One of two parallel bars that swing a toy robot's left arm. Datum: the chest pivot axis at the bar's underside; x runs to the fender pivot, 63.8 mm away, y to the left seen from above, z up.

- Both pivots are fixed 2.5 mm steel pins. At the chest there is room from z -0.2 to 7.6, at the fender from -0.25 to 4.25.
- A coil spring, 7.8 mm across, sits round the chest axis below z -0.2. Its two legs, at z -0.6 and -6.3, point 117° from x towards y. They must pinch the bar over 3 mm, with up to 80 N·mm.
- Below z -5, a folded leg's corner comes within about 6.1 mm of the chest axis.
- As the arm swings, whatever the legs pinch passes a slider that stands 7.4 mm from the chest axis, from z 0.2 to 3.9.
- With the arm shut, the wheel cover stands at y -1.0 at x 23, and y -0.6 at x 33.

When the toy is lifted by its arm, the bar takes 3.5 N up at the fender and up to 55 N along it. 200,000 a year.

A straight bar would run into the shut wheel cover: at x = 23 its edge would be at y = -2.3, and the cover stands at -1.0. So the bar has a knee, 3.6 mm to the side at x = 37, and clears the cover by about 1 mm.

I mould it in acetal, which swings on steel pins without grease. The bores are 2.65 mm. The hub is 7.5 mm tall and fills the room at the chest, where it resists tilting. The eye is 4 mm high.

Upward bending is greatest at the chest: 3.5 × 64 = 224 N·mm on a section of 5.2 x 4 mm gives 16 MPa. But the 55 N along the bar also bends it sideways at the knee: 55 × 3.6 = 198 N·mm on 4.3 x 4 mm gives 16 MPa. Upward bending adds 8 MPa there and the 55 N itself 3 MPa, so the knee bears the most, about 27 MPa. Acetal yields at about 65 MPa. The bar tapers to 3.6 mm at the fender, where bending has fallen away.

A 3 mm wide post hangs down 6.9 mm between the spring's legs. Its inner face is 4.2 mm from the axis, just outside the coils. Its foot is cut back to 5.6 mm radius, so the folded leg's corner passes.

CAD program (build123d, mm):

```python
"""Upper bar left."""

import math
from functools import cache
from build123d import *

DRAFT, RIB_DRAFT, ROUND_DRAFT = 1.0, 0.6, 0.9
CLOSE_PLAY = 0.15
BAR_PIN = 2.5
UPPER_ROOT = (38.5, 26)
UPPER_TIP = (101, 39)
UPPER_Z = 213.5
BAR_HIGH = 4
BAR_HUB = 7.5
BAR_ROOT, BAR_WIDE = 5.2, 3.6  # width at the chest and at the fender
BAR_LONG = math.dist(UPPER_ROOT, UPPER_TIP)
BAR_OUT = math.degrees(math.atan2(UPPER_TIP[1] - UPPER_ROOT[1], UPPER_TIP[0] - UPPER_ROOT[0]))
SLIDER_X = (27.7, 31.1)
PEG, PEG_AT = 3, (sum(SLIDER_X) / 2, 37.2)
PEG_ANGLE = math.degrees(math.atan2(PEG_AT[1] - UPPER_ROOT[1], PEG_AT[0] - UPPER_ROOT[0]))
COIL_TURNS = 7
COIL_PITCH = 0.82
COIL_Z = UPPER_Z - 0.6 - COIL_TURNS * COIL_PITCH  # its lower leg
POST_RELIEF = [(7, -2.5), (5.7, -5), (5.6, -8), (7, -8)]  # (radius, z) from the chest pivot at the bar's underside: the post's foot passes the folded leg's corner


def spot(axis, u, v, w):
    return Vector(*{"x": (w, u, v), "y": (u, w, v), "z": (u, v, w)}[axis])


def rect(u0, u1, v0, v1, r=0):
    return [(u0, v0, r), (u1, v0, r), (u1, v1, r), (u0, v1, r)]


def polar(centre, r, degrees):
    return (centre[0] + r * math.cos(math.radians(degrees)), centre[1] + r * math.sin(math.radians(degrees)))


def corners(outline):
    """Each corner with its radius and the directions that lead in and out."""
    points = [Vector(p[0], p[1]) for p in outline]
    for k, p in enumerate(points):
        yield p, (*outline[k], 0)[2], (p - points[k - 1]).normalized(), (points[(k + 1) % len(points)] - p).normalized()


def inset(outline, d):
    hand = math.copysign(1, sum(a[0] * b[1] - a[1] * b[0] for a, b in zip(outline, outline[1:] + outline[:1])))
    out = []
    for p, r, a, b in corners(outline):
        q = p + Vector(-a.Y - b.Y, a.X + b.X) * (hand * d / (1 + a.dot(b)))
        out.append((q.X, q.Y, r and max(r - d * math.copysign(1, hand * a.cross(b).Z), 0.1)))
    return out


def around(*circles):
    """The outline of a band laid anticlockwise round circles (u, v, radius)."""
    normal = lambda a, b: math.degrees(math.atan2(b[1] - a[1], b[0] - a[0]) - math.acos((a[2] - b[2]) / math.dist(a[:2], b[:2])))
    out = []
    for k, c in enumerate(circles):
        start = normal(circles[k - 1], c)
        turn = (normal(c, circles[(k + 1) % len(circles)]) - start) % 360
        out += [(*polar(c, c[2] / math.cos(math.radians(turn / 4)), start + turn * f), c[2]) for f in (0.25, 0.75)] if c[2] else [c]
    return out


def sketch(axis, outline, level):
    runs = []
    for p, r, a, b in corners(outline):
        turn = math.radians(a.get_angle(b))
        t = r * math.tan(turn / 2)
        run = [p - a * t, p + (b - a).normalized() * (r / math.cos(turn / 2) - r), p + b * t] if r else [p]
        runs.append([spot(axis, q.X, q.Y, level) for q in run])
    edges = []
    for run, after in zip(runs, runs[1:] + runs[:1]):
        if len(run) == 3:
            edges.append(Edge.make_three_point_arc(*run))
        if (run[-1] - after[0]).length > 1e-5:
            edges.append(Edge.make_line(run[-1], after[0]))
    return Wire(edges)


def lofted(axis, *levels):
    """A ruled loft through (outline, level) pairs."""
    return Solid.make_loft([sketch(axis, outline, level) for outline, level in levels], ruled=True)


def prism(axis, outline, a, b, draft=DRAFT):
    """The outline at a, extruded to b, narrowing by the draft."""
    if not draft:
        return Solid.extrude(Face(sketch(axis, outline, a)), spot(axis, 0, 0, b - a))
    return lofted(axis, (outline, a), (inset(outline, abs(b - a) * math.tan(math.radians(draft))), b))


def peg(axis, at, d, a, b, draft=ROUND_DRAFT):
    """A round of diameter d at a, narrowing toward b by the draft."""
    plane = Plane(spot(axis, *at, a), z_dir=spot(axis, 0, 0, b - a))
    if not draft:
        return Solid.make_cylinder(d / 2, abs(b - a), plane)
    return Solid.make_cone(d / 2, d / 2 - abs(b - a) * math.tan(math.radians(draft)), abs(b - a), plane)


def mouth(axis, at, d, a, b, lead=0.3, draft=0):
    """A bore from a to b with a lead-in at a."""
    way = math.copysign(1, b - a)
    return peg(axis, at, d, a - way * 0.1, b, draft) + peg(axis, at, d + 2 * lead + 0.2, a - way * 0.1, a + way * (lead + 0.15), 45)


def fill(*solids):
    add(list(solids))


def cut(*solids):
    add(list(solids), mode=Mode.SUBTRACT)


O = (0, 0)


def bar(knee):
    """A tapered bar along x from its chest pivot, cranked sideways at the knee, with a tall hub and an eye."""
    ends = [(0, 0), *([knee] if knee else []), (BAR_LONG, 0)]
    half = lambda at: (BAR_ROOT + (BAR_WIDE - BAR_ROOT) * at[0] / BAR_LONG) / 2
    with BuildPart() as link:
        fill(*[prism("z", around((*a, half(a)), (*b, half(b))), 0, BAR_HIGH) for a, b in zip(ends, ends[1:])])
        fill(peg("z", O, 6, 0, BAR_HUB), peg("z", ends[-1], 6, 0, BAR_HIGH))
        if knee:
            lever = prism("z", rect(0, 6.8, -PEG / 2, PEG / 2, 0.3), 0, 3.2)
            post = prism("z", [(4.2, -PEG / 2, 1.3), (6.8, -PEG / 2, 0.3), (6.8, PEG / 2, 0.3), (4.2, PEG / 2, 1.3)], 0, COIL_Z - 0.6 - UPPER_Z, RIB_DRAFT)
            post -= prism("y", POST_RELIEF, -PEG, PEG, 0)
            fill((lever + post).rotate(Axis.Z, PEG_ANGLE - BAR_OUT))  # the post that the spring pinches
        cut(*[mouth("z", at, BAR_PIN + CLOSE_PLAY, top, -1) for at, top in ((O, BAR_HUB), (ends[-1], BAR_HIGH))])
    return link.part


@cache
def make_upper_bar_left():
    return bar((37, 3.6))


result = make_upper_bar_left()
```
